This is the inner half of the gearbox that drives a robot vacuum cleaner's brush. It carries the motor, the idler and the brush's main bearing.

Datum: the brush axis, 22.5 mm above the floor, at the case's inner face. "Up" is from the axis, "out" from that face.
- Bearing 12 × 21 × 5 mm on the axis, 1 to 6 out.
- Idler pin, 3 mm, 37.56 up, starting 1 out. The idler gear starts 3.5 out.
- Motor on the inner side, 49.8 up: 10 mm pilot, can 27.7 mm across, two M2.5 screws 16 apart, level.
- The cover meets the case 9 out, with 2.9 mm screws at 20.5 and 61 up.
- Two chassis posts, tops 29.5 up, 17.5 to each side and 18 inward, for 2.9 mm screws from above.
- The chassis opening is 33 wide. Nothing may hang below 17.5 under the axis.
- Jam torque at the brush: 0.2 N m. 30,000 a year.

Belt and gears need their centres held while the motor warms the case, so it is moulded in glass-filled nylon.

The body is a tray 32 mm wide with round ends, 9 mm deep, with a 2 mm floor and walls of about 2 mm. It passes the 33 mm opening and hangs 16 mm under the axis.

The bearing sits in a boss with a 1 mm lip behind it. Its seat is 21.16 mm and the bearing is bonded in, because a moulded bore this large varies too much for a reliable press fit. The idler pin stands in a blind 3.06 mm seat. The motor's pilot and screws go straight through the floor, so motor and gear centres come from one piece.

A shelf about 3 mm thick runs 22 mm inward and lies on the two posts, just under the motor. Its screw slots are open at the edge, so the mould forms them without slides. Two bosses take the cover's screws.

CAD program (CadQuery, mm):

```python
"""Brush case. Its x is up and its z outward, from the brush axis at the case's inner face.

BRUSH_Y, BRUSH_Z, DRIVE_X, SHELF_Z and SHELF_SCREWS are places in the robot, whose own z is up from the floor and whose x runs outward here.
"""

import math
import cadquery as cq

WALL = 3.0
THIN = 2.0
DRAFT = 1.0
LEAST_DRAFT = 0.6
ROOT = 1.0
BOSS, PILOT, CLEAR = 6.5, 2.3, 3.2  # for 2.9 tapping screws
PIN_SEAT = 3.06
FINE = 0.5
PINION_TEETH = 14
PIN_FOOT = 1
FIRST_ZS = (3.5, 7, 13)
SPIGOT_D = 10
MOTOR_SCREW = 8
BRUSH_Y, BRUSH_Z = -70, 22.5
DRIVE_X = 106.5
DRIVE_R = 16
DRIVE_SPLIT = 9
BELT_CENTRES = 37.56
IDLER_TEETH = 35
BRUSH_MOTOR_X = BELT_CENTRES + FINE * (PINION_TEETH + IDLER_TEETH) / 2
DRIVE_SCREWS = ((20.5, 0), (61, 0))
SHELF_Z, SHELF_SCREWS = 52, ((88.5, -87.5), (88.5, -52.5))
LARGE_BEARING = (12, 21, 5)


def tan(degrees):
    return math.tan(math.radians(degrees))


def level(z):
    return cq.Workplane("XY", origin=(0, 0, z))


def posts(spots, d, z0, z1, draft=0.0):
    """Round bosses or holes, d across at z0, that narrow toward z1."""
    return level(z0).pushPoints(spots).circle(d / 2).extrude(z1 - z0, taper=draft)


def bosses(spots, foot, end, sunk=0.0):
    """Screw bosses, BOSS across at their end."""
    d = BOSS + 2 * (end - foot + sunk) * tan(LEAST_DRAFT)
    return posts(spots, d, foot - sunk, end, LEAST_DRAFT)


HUB_ZS = (1, 1 + LARGE_BEARING[2])


def drive_outline(inset, z):
    d = 2 * (DRIVE_R - inset)
    return level(z).center(BRUSH_MOTOR_X / 2, 0).slot2D(BRUSH_MOTOR_X + d, d)


def make_brush_case():
    shelf_x = SHELF_Z - BRUSH_Z + WALL / 2
    slots = [(BRUSH_Y - y, x - DRIVE_X) for x, y in SHELF_SCREWS]

    pocket = (
        drive_outline(THIN, DRIVE_SPLIT)
        .extrude(THIN - DRIVE_SPLIT, taper=LEAST_DRAFT)
        .faces("<Z")
        .edges()
        .fillet(ROOT)
    )
    case = drive_outline(0, 0).extrude(DRIVE_SPLIT, taper=LEAST_DRAFT).cut(pocket)

    case = (
        case.union(posts([(0, 0)], LARGE_BEARING[1] + 3.8, THIN, HUB_ZS[1], DRAFT))
        .cut(posts([(0, 0)], LARGE_BEARING[1] + 0.16, *HUB_ZS))  # bonded: a moulded seat of this size strays too far for a press
        .cut(posts([(0, 0)], LARGE_BEARING[1] - 2.4, 0, HUB_ZS[0]))
    )

    # The spigot and screw holes of a 385 motor
    motor_screws = [(BRUSH_MOTOR_X, -MOTOR_SCREW), (BRUSH_MOTOR_X, MOTOR_SCREW)]
    case = case.cut(posts([(BRUSH_MOTOR_X, 0)], SPIGOT_D + 0.1, 0, THIN)).cut(
        posts(motor_screws, 2.7, 0, THIN)
    )

    case = (
        case.union(posts([(BELT_CENTRES, 0)], 6, THIN, FIRST_ZS[0] - 0.2))
        .cut(posts([(BELT_CENTRES, 0)], PIN_SEAT, PIN_FOOT, FIRST_ZS[0]))
        .union(bosses(DRIVE_SCREWS, THIN, DRIVE_SPLIT, sunk=0.5))
        .cut(posts(DRIVE_SCREWS, PILOT, DRIVE_SPLIT, THIN, LEAST_DRAFT))
    )

    pad = (
        level(0)
        .center(shelf_x, 0)
        .rect(WALL + 0.4, 2 * slots[0][0] + 10)
        .extrude(slots[0][1] - 4, taper=LEAST_DRAFT)
    )
    case = case.union(pad)

    dy, dz = CLEAR / 2 * math.cos(math.radians(2)), CLEAR / 2 * math.sin(math.radians(2))
    for y, z in slots:
        slot = (
            cq.Workplane("YZ", origin=(shelf_x - WALL / 2 - 1, 0, 0))
            .moveTo(y + dy, z + dz)
            .threePointArc((y, z + CLEAR / 2), (y - dy, z + dz))
            .lineTo(y - dy - 0.2, z + dz - 6)
            .lineTo(y + dy + 0.2, z + dz - 6)
            .close()
            .extrude(WALL + 2)
        )
        case = case.cut(slot)
    return case


result = make_brush_case()
```
